Dirty water leaves a scrubber's squeegee through a suction hose. This part joins that hose to the squeegee bar.

- The bar is cast aluminium A356. Its top is flat, with a Ø28 opening on which this part is centred; height is measured from that face.
- The hose ends in a soft cuff, 36 bore and 32 long, made for 38 mm pipe. It is pushed on and pulled off by hand, without a clamp.
- The bar swings 25° each way and drags the hose with it.
- The joint with the bar must be airtight at 0.18 bar of vacuum and permanent.
- Dirty water, grit, detergent.
- One per machine, 400 a year.

A plain length of tube is enough. The cuff fixes the outside at 38 mm and stretches 2 mm over it, which holds and seals without a clamp.

The joint with the bar has to be permanent and airtight, so I weld it. That calls for aluminium, and 6061 tube welds to the A356 casting. A 3 mm wall gives the weld something to bite on and leaves a 32 mm bore, wider than the 28 mm opening below, so the tube doesn't throttle the flow.

The length is 40 mm: 32 for the cuff, and 8 at the foot to keep the cuff off the weld bead. The tube is sawn to length and powder coated together with the bar.

CAD program (CadQuery, mm):

```python
"""Spigot."""

import cadquery as cq

PIPE_D = 38
PIPE_WALL = 3
SPIGOT_LENGTH = 40

result = (
    cq.Workplane("XY")
    .circle(PIPE_D / 2)
    .circle(PIPE_D / 2 - PIPE_WALL)
    .extrude(SPIGOT_LENGTH)
)
```
